This is the middle of a toy quadcopter built from studded bricks, and the arms, the deck and the control box all hold on to it. Datum: its centre, at the underside. It fills one plate level, 4 mm high.

Brick studs are 8 mm apart, 4.85 mm across and 3 mm high. Four arms meet it at (±28, ±16). Each runs outward at 60° to x, and has a plate below and a plate above that share two stud places with the frame: the corner and the next one out. Two plates press on top at x = ±4 and ±12, y = ±16. Two strips hang from below at (±12, ±16).

A battery sits in the middle from x = -23.7 to 21 and y = ±11.85, with two 1.6 mm leads dropping past its +x end. Each arm brings 0.3 N of lift, 33.7 mm from its corner. The buyer assembles it by hand. We need 80,000 a year.

The battery needs an open middle and the arms need two studs at each corner. That gives a ring of 8 × 5 studs, one stud wide, with an ear of one more stud at 60° on each corner. The opening is 48.2 × 24.2 mm. It leaves 0.25 mm beside the battery and about 3 mm at its +x end for the leads.

I mould it in ABS as a hollow band with walls of about 1.05 mm and a 0.95 mm roof. The studs are cored from below to keep the sections thin. Ribs on the walls sit 0.05 mm tight on a stud's diameter, and hollow pins between studs 0.02 mm tight, so the grip comes from parts that can spring.

An arm's lift makes 0.3 × 33.7 = 10 N mm at the corner, about 1.3 N on one stud spacing. Four studs next to the corners carry gate dimples. Gates there keep the weld lines away from the ears' roots.

The part in build123d (millimetres):

```python
"""Centre frame."""

import functools
import math
from build123d import *

PITCH = 8
PLATE_H = 4
SIDE_PLAY = 0.1
PLATE_W = PITCH - 2 * SIDE_PLAY
BRICK_WALL, BRICK_ROOF = 1.05, 0.95
STUD_D, STUD_H, STUD_EDGE = 4.85, 3, 0.3
STUD_LAND, STUD_TOP_D = 1.6, 4.7  # a stud tapers above its land, so it is gripped only where wall and pin can give
STUD_CORE_D, STUD_CAP = 3, 1.2
RIB_GRIP, PIN_GRIP = 0.05, 0.02  # tight on a stud's diameter, most at the springy walls: 6.5 N a stud, 23 N a plate of four; a brick mould holds each to 0.01
RIB_R, PIN_R = (STUD_D - RIB_GRIP) / 2, (PITCH - STUD_D + PIN_GRIP) / 2
PIN_HOLE_D, RIB_ANGLE = 1.3, 14
LEAD_IN = 0.3
DIMPLE_D, DIMPLE_DEPTH, GATE_D = 2.4, 0.25, 1.2
DRAFT = 0.6
FRAME_STUDS = (8, 5)
CORNER_X, CORNER_Y = ((n - 1) * PITCH / 2 for n in FRAME_STUDS)
ARM_ANGLE = 60
FRONT_LEFT, FRONT_RIGHT, REAR_RIGHT, REAR_LEFT = CORNERS = [(1, -1), (-1, -1), (-1, 1), (1, 1)]  # as the pilot sees them
ON_BASE = (Align.CENTER, Align.CENTER, Align.MIN)


def slope(degrees):
    return math.tan(math.radians(degrees))


def row(count):
    """Stud places along x, about the middle."""
    return [((k - (count - 1) / 2) * PITCH, 0) for k in range(count)]


def arm_angle(corner):
    sx, sy = corner
    return sy * (ARM_ANGLE if sx > 0 else 180 - ARM_ANGLE)


def on_arm(corner, along, z=0):
    """A place on an arm, measured from the frame's corner stud, with x pointing outward."""
    return Pos(corner[0] * CORNER_X, corner[1] * CORNER_Y, z) * Rot(0, 0, arm_angle(corner)) * Pos(along, 0)


def turned(outline):
    """A solid of revolution about z from (radius, z) corners."""
    with BuildPart() as part:
        with BuildSketch(Plane.XZ):
            Polygon(*outline, align=None)
        revolve(axis=Axis.Z)
    return part.part


@functools.cache
def stud():
    with BuildPart() as part:
        add(turned([(0, 0), (STUD_D / 2, 0), (STUD_D / 2, STUD_LAND), (STUD_TOP_D / 2, STUD_H), (0, STUD_H)]))
        fillet(part.edges().sort_by(Axis.Z)[-1], STUD_EDGE)
    return part.part


@functools.cache
def gate_dimple():
    """The ring-shaped hollow round a pin gate, which keeps the gate's scar below the face."""
    return turned([(GATE_D / 2, 0), (GATE_D / 2 + 0.05, -DIMPLE_DEPTH), (DIMPLE_D / 2 - DIMPLE_DEPTH, -DIMPLE_DEPTH), (DIMPLE_D / 2, 0)])


@functools.cache
def grip_rib():
    """A rib on the wall at +x of a stud place."""
    with BuildPart() as part:
        with BuildSketch(Plane.XZ.rotated((0, 0, -RIB_ANGLE / 2))):
            back, top = (PLATE_W - BRICK_WALL) / 2, PLATE_H - BRICK_ROOF / 2
            Polygon((RIB_R + LEAD_IN, 0), (back, 0), (back, top), (RIB_R, top), (RIB_R, LEAD_IN), align=None)
        revolve(axis=Axis.Z, revolution_arc=RIB_ANGLE)
    return part.part


@functools.cache
def grip_pin():
    """The hollow pin between two stud places."""
    r, hole, roof = PIN_R, PIN_HOLE_D / 2, PLATE_H - BRICK_ROOF
    return turned([(hole, 0), (r - LEAD_IN, 0), (r, LEAD_IN), (r, roof + BRICK_ROOF / 2), (0, roof + BRICK_ROOF / 2), (0, roof), (hole - 0.05, roof)])


def add_studs(places, z, wall, gates=()):
    """Studs on the face at z, cored from below through a wall."""
    with Locations([(x, y, z) for x, y in places]):
        add(stud())
    with Locations([(x, y, z - wall) for x, y in places]):
        Cone(STUD_CORE_D / 2, STUD_CORE_D / 2 - 0.05, wall + STUD_H - STUD_CAP, align=ON_BASE, mode=Mode.SUBTRACT)
    for x, y in gates:
        with Locations((x, y, z + STUD_H)):
            add(gate_dimple(), mode=Mode.SUBTRACT)


def add_grips(places, z=0):
    """A pin between neighbouring stud places, and a rib on each wall beside a place."""
    spots = [Vector(x, y, z) for x, y in places]
    pins, ribs = [], []
    for k, spot in enumerate(spots):
        pins += [(spot + other) / 2 for other in spots[:k] if abs((other - spot).length - PITCH) < 0.01]
        ways = [math.degrees(math.atan2((other - spot).Y, (other - spot).X)) for other in spots if abs((other - spot).length - PITCH) < 0.01]
        if len(ways) < 3:
            ribs += [Pos(spot) * Rot(0, 0, ways[0] + turn) for turn in (90, 180, 270) if turn != 180 or len(ways) == 1]
    with Locations(pins):
        add(grip_pin())
    with Locations(ribs):
        add(grip_rib())


FRAME_GATES = [(sx * (CORNER_X - PITCH), sy * CORNER_Y) for sx, sy in CORNERS]


def frame_outline(width):
    """The outer form, without the opening, of a band of this width along the frame's studs and out over the four ears."""
    with BuildSketch() as sketch:
        Rectangle(2 * CORNER_X + width, 2 * CORNER_Y + width)
        with Locations([on_arm(corner, 0) for corner in CORNERS]):
            Rectangle(PITCH + width / 2, width, align=(Align.MIN, Align.CENTER))
    return sketch.sketch


def frame_opening(width):
    with BuildSketch() as sketch:
        Rectangle(2 * CORNER_X - width, 2 * CORNER_Y - width)
    return sketch.sketch


def frame_band(width, height):
    with BuildPart() as part:
        extrude(frame_outline(width), amount=height, taper=DRAFT)
        extrude(frame_opening(width - 2 * height * slope(DRAFT)).moved(Pos(0, 0, height)), amount=-height, taper=DRAFT, mode=Mode.SUBTRACT)
    return part.part


places = [(x, y) for x, _ in row(FRAME_STUDS[0]) for y, _ in row(FRAME_STUDS[1]) if abs(x) == CORNER_X or abs(y) == CORNER_Y]
places += [tuple(on_arm(corner, PITCH).position)[:2] for corner in CORNERS]
with BuildPart() as part:
    add(frame_band(PLATE_W, PLATE_H))
    add(frame_band(PLATE_W - 2 * BRICK_WALL, PLATE_H - BRICK_ROOF), mode=Mode.SUBTRACT)
    add_grips(places)
    add_studs(places, PLATE_H, BRICK_ROOF, FRAME_GATES)

result = part.part
```
